On the left face of the lathe's feed gearbox a 14 mm input shaft comes out of the oil bath. I need one part that closes the bore round it and also carries the swing arm of the change gears. The arm must swing exactly about the shaft's axis, or the gears lose their mesh.

Distances are outwards from the gearbox's face. The bore is 35 mm; its ball bearing sits 3.5 mm inside, and the part holds its outer ring in. A retaining ring on the shaft, 20.5 mm across and 1 mm thick, turns against the bearing. Three M5 threads lie on a 46 mm circle. A plate with a 60 mm hole surrounds everything up to 4 mm.

The arm has a 32 mm bore and is 12 mm thick, from 12 to 24 mm out, clamped by its own screw. A collar turns on the shaft from 24.1 mm. The shaft seal is a 14 x 2.65 O-ring. Gear forces on the arm reach about 900 N, up to 40 mm out. Yearly: 1,500.

Everything here has to share the shaft's axis: the spigot in the gearbox, the seal and the arm's seat. That makes it a turned part, in cast iron.

The 34.95 mm spigot is 3.5 mm long and presses on the bearing's outer ring. It is hollowed to 29 mm, so the retaining ring turns freely inside.

The flange is 58 mm across, to pass the 60 mm hole, and 9 mm thick. The M5 heads sink into it, clear of the arm. Next comes a 36 mm shoulder, as large as the screw heads' recesses allow, which sets the arm 12 mm out. The arm's seat is 31.98 mm across and 12 mm long, the arm's full thickness.

At the shoulder the bending stress is only 900 N × 28 mm / 3,080 mm³ = 8 N/mm², so iron is ample.

The bore is 14.5 mm and never touches the shaft. A groove 18.4 mm across squeezes the O-ring from 2.65 to about 2.2 mm, which keeps the oil in.

The part in FreeCAD (millimetres):

```python
"""Pedestal."""

import math

import FreeCAD as App
import Part
from FreeCAD import Vector


def ring_of(n, circle, z=0, start=0):
    angles = [math.radians(start + 360 * k / n) for k in range(n)]
    return [Vector(circle / 2 * math.cos(a), circle / 2 * math.sin(a), z) for a in angles]


PLAY = 0.05
SLIP = 0.02
EDGE = 0.4
CLEARANCE = {3: 3.4, 4: 4.5, 5: 5.5, 6: 6.6, 8: 9, 10: 11}
CAP_HEAD = {3: 5.5, 4: 7, 5: 8.5, 6: 10, 8: 13}
HEAD_L = 137
FLANGE_D = 58
FLANGE_T = 9
FLANGE_SPIGOT = 3.5
SEAL_Z = 4.5
FLANGE_SCREWS = ring_of(3, 46, 3.5)
ARM_X = -161
ARM_T = 12
ARM_BORE = 32


def turned(*profile):
    """Revolves a closed profile of (diameter, z) about z."""
    points = [Vector(d / 2, 0, z) for d, z in profile]
    face = Part.Face(Part.makePolygon(points + points[:1]))
    return face.revolve(Vector(0, 0, 0), Vector(0, 0, 1), 360)


def stepped(start, *steps, bore, edge=EDGE, shoulder=0.3):
    """A shaft or sleeve from z = start through steps of (diameter, end); edge chamfers its ends, shoulder its steps and bore."""
    (first, _), (last, end) = steps[0], steps[-1]
    profile = [(first - 2 * edge, start), (first, start + edge)]
    for (a, z), (b, _) in zip(steps, steps[1:]):
        c = shoulder * (abs(a - b) > 1.5)
        profile += [(a, z), (b - 2 * c, z), (b, z + c)] if b > a else [(a, z - c), (a - 2 * c, z), (b, z)]
    c = min(shoulder, edge)
    profile += [(last, end - edge), (last - 2 * edge, end)]
    profile += [(bore + 2 * c, end), (bore, end - c), (bore, start + c), (bore + 2 * c, start)]
    return turned(*profile)


def holes(places, d, depth):
    return [Part.makeCylinder(d / 2, depth, place - Vector(0, 0, depth)) for place in places]


def screw_holes(places, size, depth, counterbore):
    """Clearance holes below the places where the heads bear, and room for the heads above."""
    tops = [place + Vector(0, 0, counterbore) for place in places]
    return holes(places, CLEARANCE[size], depth) + holes(tops, CAP_HEAD[size] + 1, counterbore)


def groove(inner, outer, z0, z1):
    return turned((inner, z0), (outer, z0), (outer, z1), (inner, z1))


def shaft_flange():
    """Screw holes, room for the retaining ring, and the groove of a 14 x 2.65 sealing ring."""
    return [
        *holes([Vector(0, 0, 0)], 29, FLANGE_SPIGOT),
        groove(14, 18.4, SEAL_Z - 1.8, SEAL_Z + 1.8),
        *screw_holes(FLANGE_SCREWS, 5, 3.5, 6),
    ]


p = stepped(
    -FLANGE_SPIGOT,
    (35 - PLAY, 0),
    (FLANGE_D, FLANGE_T),
    (36, -HEAD_L - ARM_X - ARM_T),
    (ARM_BORE - SLIP, -HEAD_L - ARM_X),
    bore=14.5,
    edge=0.5,
)

result = p.cut(shaft_flange())
Part.show(result)
```
